Closing the rear of a servo motor, this bracket (6,000 a year) carries 1.2 kN from a bearing holder and must let a 113 mm rotor in from behind. From its joint with the stator, an octagon 173 mm across flats, it takes two 4 mm pins on a 178.6 mm circle at 67.5 and 247.5 degrees, four M6 bolts on 172 mm from 22.5 degrees with 11 mm sealing washers seated at 65 mm, and coil ends, links and a thermostat between 117 and 161 mm diameter up to 35 mm; its rear face at 91 mm takes the holder's 10 mm long spigot, with four M5 on 128 mm from 0 degrees and a 4 mm pin at 64 mm radius, 337.5 degrees, and a cap with four M5 on 172 mm from 67.5 degrees; from inside, its rear wall takes an M4 earth screw and an 8 mm socket, both at 66 mm radius, at 58 and 157.5 degrees. A 41.3 mm square connector, four M3 at 31.75 mm spacing, shell 31.8 mm, sits at 67.5 mm, 101 mm above the axis; the pocket is 175 mm wide and wet.

Pockets, bosses and a side opening at this volume point to die casting, in A380, with a side core for the connector opening. The die parts at 68 mm, the floor of the notches that expose the bolt heads. The body is widest there, 174.4 mm, and drafts away both ways, so it still enters the pocket.

The rear opening is 116 mm and leaves the rotor 1.5 mm all round. The rear wall is 5 mm, but a collar round the opening is 10 mm deep. That guides the holder's spigot and gives its M5 screws 10 mm of thread. The side wall is about 3.6 mm at the stator joint, so the bolts run in grooves beside the coil room.

Each bolt seat has an 11.3 mm recess that centres the 11 mm sealing washer. The connector opening is 36.5 mm, about 2 mm clear of the shell. Joint face, opening and rear face are turned, and the connector pad is milled.

The model, in CadQuery:

```python
"""Rear bracket, along Z from its joint with the stator to its rear face. The connector, on top of the motor, is toward +Y; angles count from +X toward +Y."""

import math
import cadquery as cq

FLANGE, BODY, EDGE_R = 174, 173, 6  # the motor's front flange, here only the reach of the facing cut; the octagon across flats, and its edges
REAR_L = 91
EDGE_CIRCLE, PIN_CIRCLE = 86, 89.3  # radii on which the tie bolts and cap screws stand, and the dowels
TIE_ANGLE, CAP_SCREW_ANGLE = 22.5, 67.5  # four of each, at alternate edges
STOCK = 0.5
DRAFT = 0.7
CORE_DRAFT = 1.5
CLEAR = {2: 2.2, 3: 3.4, 4: 4.5, 5: 5.5, 6: 6.6}  # clearance holes, ISO 273
PITCH = {2: 0.4, 3: 0.5, 4: 0.7, 5: 0.8, 6: 1, 8: 1.25}  # ISO 261
LEAD = 0.5  # lead-in chamfers
EDGE_BREAK = 0.4  # on the brackets' cut edges that a hand meets
DOWEL_D = 4
DOWEL_DEPTH = 9
PIN_BOSS_R = 3.3
BONDED_SEAL = (8.2, 11, 1)
NOTCH_Z, NOTCH_X, NOTCH_Y, TIE_SEAT_Z, TIE_SEAT_D = 68, 26.5, 77, 65, 13
TIE_RECESS_D, TIE_RECESS_L, TIE_RECESS_CONE = BONDED_SEAL[1] + 0.3, 2, 140  # it centres the bonded seal over the bolt's hole
REAR_WIDEST, REAR_ROOM, REAR_WALL, REAR_DRAFT = 174.4, 165.5, 5, 1.2  # the die parts at the notches' floor
PAD, PAD_Y, PAD_Z, PAD_HOLE, PAD_BLEND = 41.5, 101, 67.5, 36.5, 3.5
OPENING_D, COLLAR_R, COLLAR_L = 116, 63, 10  # the rotor enters here
HOLDER_CIRCLE, CAP_THREAD, PAD_THREAD = 64, 12, 8
EARTH_AT = (66, 58)
BULKHEAD_AT = (66, 157.5)
BULKHEAD_D = 8
HOLDER_PIN_AT = (64, 337.5)  # it clocks the bearing holder; grooved, so that it stays in its through hole, and solid, so that it shuts it
POWER = dict(flange=41.3, holes=31.75, thread=34.9, shell=31.8)  # MS3102A22-22P, 1 3/8-18 UNEF
RECEPTACLE_R = 4


def polar(radius, angle):
    return radius * math.cos(math.radians(angle)), radius * math.sin(math.radians(angle))


def around(radius, first, count=4):
    return [polar(radius, first + 360 * k / count) for k in range(count)]


def square(side):
    return [(x * side / 2, y * side / 2) for x, y in ((1, 1), (-1, 1), (-1, -1), (1, -1))]


def lean(height, angle):
    """What a drafted wall moves over its height."""
    return height * math.tan(math.radians(angle))


TIE_BOLTS, CAP_SCREWS = around(EDGE_CIRCLE, TIE_ANGLE), around(EDGE_CIRCLE, CAP_SCREW_ANGLE)
PINS = around(PIN_CIRCLE, CAP_SCREW_ANGLE)
DOWELS = PINS[::2]
HOLDER_SCREWS = around(HOLDER_CIRCLE, 0)


def turned(points):
    """A round piece, from the corners (radius, z) of its half section."""
    return cq.Workplane("XZ").polyline(points).close().revolve(360, (0, 0), (0, 1)).val()


def octagon(across):
    corners = around(across / 2 / math.cos(math.pi / 8), 22.5, 8)
    return cq.Sketch().polygon([*corners, corners[0]])


def hollow(across, tie_r, pin_r, blend, groove_r=0):
    """The inside of a bracket: an octagon with a boss, or a groove for a tie bolt, at each edge."""
    return (
        octagon(across)
        .push(TIE_BOLTS)
        .circle(groove_r or tie_r, mode="a" if groove_r else "s")
        .reset()
        .push(PINS)
        .circle(pin_r, mode="s")
        .reset()
        .clean()
        .vertices()
        .fillet(blend)
    )


def standing(outline, z, height, angle):
    """A drafted prism on a level sketch at height z."""
    return cq.Workplane("XY", origin=(0, 0, z)).placeSketch(outline).extrude(height, taper=angle)


def hanging(outline, z, depth, angle):
    """A drafted prism under a level sketch at height z."""
    return standing(outline, 0, depth, angle).mirror("XY").translate((0, 0, z))


def drill_depth(size, thread):
    return thread + 3 * PITCH[size]


def tapped(size, thread):
    """A blind tapped hole, from z = 0 down."""
    core, depth = (size - PITCH[size]) / 2, drill_depth(size, thread)
    return turned([(0, 0), (size / 2, 0), (size / 2, -thread), (core, -thread), (core, -depth), (0, -depth)])


def dowel_hole():
    """A reamed hole with its lead-in, from z = 0 up."""
    r = DOWEL_D / 2
    return turned([(0, 0), (r + 0.3, 0), (r, 0.3), (r, DOWEL_DEPTH), (r - 0.1, DOWEL_DEPTH), (r - 0.1, DOWEL_DEPTH + 1), (0, DOWEL_DEPTH + 1)])


def at(points, z, piece):
    """Copies of a piece at places at height z."""
    return cq.Compound.makeCompound([piece.moved(cq.Location((x, y, z))) for x, y in points])


def drilled(points, z, d, depth):
    """Plain holes, from height z down."""
    return cq.Workplane("XY", origin=(0, 0, z)).pushPoints(points).circle(d / 2).extrude(-depth)


def level(edge, z, within=0.01):
    return all(abs(edge.positionAt(t).z - z) < within for t in (0, 0.5, 1))


def border(body, side):
    """The outer edge of the farthest flat face on a side."""
    return body.newObject(body.faces(side).val().outerWire().Edges())


def reach(edge):
    """How far the middle of an edge is from the axis."""
    middle = edge.positionAt(0.5)
    return math.hypot(middle.x, middle.y)


REAR_FLOOR_Z, GROOVE_END_Z = REAR_L - REAR_WALL, TIE_SEAT_Z - 6
NARROWING = lean(GROOVE_END_Z + STOCK, REAR_DRAFT) + 0.2
OPENING = [(OPENING_D / 2 + LEAD, REAR_L), (OPENING_D / 2, REAR_L - LEAD), (OPENING_D / 2, REAR_L - COLLAR_L - 1)]


def pad_outline(foot=0.0):
    half, front, back = PAD / 2 + foot, PAD_Z - PAD / 2 - foot, PAD_Z + PAD / 2
    return (
        cq.Sketch()
        .polygon([(-half, front), (half, front), (half + 0.5, NOTCH_Z), (half, back), (-half, back), (-half - 0.5, NOTCH_Z), (-half, front)])
        .vertices("<Y or >Y")
        .fillet(RECEPTACLE_R + foot)
    )


def pad_core():
    """The side core that opens the connector pad."""
    return cq.Workplane("XZ", origin=(0, PAD_Y + STOCK, PAD_Z)).circle(PAD_HOLE / 2).extrude(24, taper=2)


def rear_room():
    return hollow(REAR_ROOM - 2 * NARROWING, TIE_SEAT_D / 2 + 3, PIN_BOSS_R + NARROWING, 2.4)


def rear_casting():
    top = REAR_L + STOCK
    # Body and connector pad, drafted both ways from the parting
    body = octagon(REAR_WIDEST).vertices().fillet(EDGE_R)
    pad = cq.Workplane("XZ", origin=(0, BODY / 2 + PAD_BLEND, 0))
    blend = [
        pad_outline(PAD_BLEND - run).moved(cq.Location((0, 0, rise)))
        for rise, run in (polar(PAD_BLEND, angle) for angle in (15, 40, 65, 90))
    ]
    casting = (
        hanging(body, NOTCH_Z, NOTCH_Z + STOCK, DRAFT)
        .union(standing(body, NOTCH_Z, top - NOTCH_Z, REAR_DRAFT))
        .union(pad.placeSketch(*blend).loft())
        .union(pad.placeSketch(pad_outline()).extrude(-(PAD_Y + STOCK - BODY / 2 - PAD_BLEND)))
    )
    # Notches for the tie bolts' heads
    notch = (
        cq.Sketch()
        .polygon([(-NOTCH_X, NOTCH_Y), (-NOTCH_X, 95), (-55, 95), (-55, NOTCH_Y), (-NOTCH_X, NOTCH_Y)])
        .vertices()
        .fillet(4)
    )
    cutter = hanging(notch, top, top - NOTCH_Z, REAR_DRAFT)
    for k in range(4):
        casting = casting.cut(cutter.rotate((0, 0, 0), (0, 0, 1), 90 * k))
    casting = casting.cut(at(TIE_BOLTS, TIE_SEAT_Z + STOCK, cq.Solid.makeCone(TIE_SEAT_D / 2 - 0.9, TIE_SEAT_D / 2 - 0.2, top - TIE_SEAT_Z - STOCK)))
    # Room for the coil ends and leads; the tie bolts lie in grooves, which end at the bosses under their heads
    grooved = hollow(REAR_ROOM, 0, PIN_BOSS_R, 3, groove_r=CLEAR[6] / 2 + NARROWING)
    casting = (
        casting.cut(standing(grooved, -STOCK, GROOVE_END_Z + STOCK, REAR_DRAFT))
        .cut(standing(rear_room(), GROOVE_END_Z, REAR_FLOOR_Z - GROOVE_END_Z, CORE_DRAFT))
        .edges()
        .filter(lambda e: level(e, REAR_FLOOR_Z))
        .fillet(1.5)
    )
    # Collar round the opening, with bosses for the holder's screws and pin, the earth lead and the thermostat's socket
    collar = (
        cq.Sketch()
        .circle(COLLAR_R)
        .push([*HOLDER_SCREWS, polar(*EARTH_AT), polar(*HOLDER_PIN_AT)])
        .circle(5.5)
        .reset()
        .push([polar(*BULKHEAD_AT)])
        .circle(BULKHEAD_D / 2 + 3)
        .reset()
        .clean()
        .vertices()
        .fillet(2)
    )
    casting = (
        casting.union(hanging(collar, REAR_FLOOR_Z, COLLAR_L - REAR_WALL, 4))
        .edges()
        .filter(lambda e: level(e, REAR_FLOOR_Z) and reach(e) < BULKHEAD_AT[0] + BULKHEAD_D)
        .fillet(1)
    )
    casting = casting.cut(turned([(0, 0), (OPENING_D / 2 - 0.3, 0), (OPENING_D / 2 - 0.3, REAR_L - COLLAR_L), (OPENING_D / 2 - 0.9, top), (0, top)]))
    # Bosses for the cap's screws, and cored leads for the holes
    boss_l = drill_depth(5, CAP_THREAD) + 1
    casting = casting.union(at(CAP_SCREWS, REAR_L - 1 - boss_l, cq.Solid.makeCone(3.9, 5.3, boss_l)))
    for places, r, depth in (
        (CAP_SCREWS, 1.85, CAP_THREAD - 1),
        (HOLDER_SCREWS, 1.85, COLLAR_L - 3),
        ([polar(*EARTH_AT), polar(*HOLDER_PIN_AT)], 1.55, COLLAR_L - 4),
        ([polar(*BULKHEAD_AT)], BULKHEAD_D / 2 - 0.4, COLLAR_L - 2),
    ):
        casting = casting.cut(at(places, top - depth, cq.Solid.makeCone(r - lean(depth, 3), r, depth)))
    return casting.cut(pad_core())


def tie_seat():
    """The counterbore for a tie bolt, from its seat up: a cone leads the bonded seal into its recess."""
    r, recess = TIE_SEAT_D / 2, TIE_RECESS_D / 2
    wall = TIE_RECESS_L - lean(r - recess, 90 - TIE_RECESS_CONE / 2)
    return turned([(0, 0), (recess, 0), (recess, wall), (r, TIE_RECESS_L), (r, REAR_L), (0, REAR_L)])


# Turned faces and opening; milled pad
bracket = (
    rear_casting()
    .intersect(cq.Workplane("XY", origin=(0, PAD_Y - FLANGE, 0)).box(2 * FLANGE, 2 * FLANGE, 2 * REAR_L, centered=(True, True, False)))
    .cut(turned([(0, REAR_L + 2), (FLANGE, REAR_L + 2), (FLANGE, REAR_L), *OPENING, (0, OPENING[-1][1])]))
)
# Tie bolts in their counterbores
bracket = bracket.cut(at(TIE_BOLTS, TIE_SEAT_Z, tie_seat())).cut(drilled(TIE_BOLTS, TIE_SEAT_Z, CLEAR[6], REAR_L))
# Broken edges round the rear face and the pad
for side in (">Z", ">Y"):
    bracket = border(bracket, side).chamfer(EDGE_BREAK)
# Tapped holes, dowels, and the seat of the thermostat's socket
bracket = (
    bracket.cut(at(CAP_SCREWS, REAR_L, tapped(5, CAP_THREAD)))
    .cut(drilled(HOLDER_SCREWS, REAR_L, 5, COLLAR_L))
    .cut(drilled([polar(*EARTH_AT)], REAR_L, 4, COLLAR_L))
    .cut(at(square(POWER["holes"]), 0, tapped(3, PAD_THREAD)).moved(cq.Location((0, PAD_Y, PAD_Z), (1, 0, 0), -90)))
    .cut(at(DOWELS, 0, dowel_hole()))
)
for place, d in ((HOLDER_PIN_AT, DOWEL_D), (BULKHEAD_AT, BULKHEAD_D)):
    bracket = bracket.cut(drilled([polar(*place)], REAR_L, d, COLLAR_L + 1))

result = bracket
```
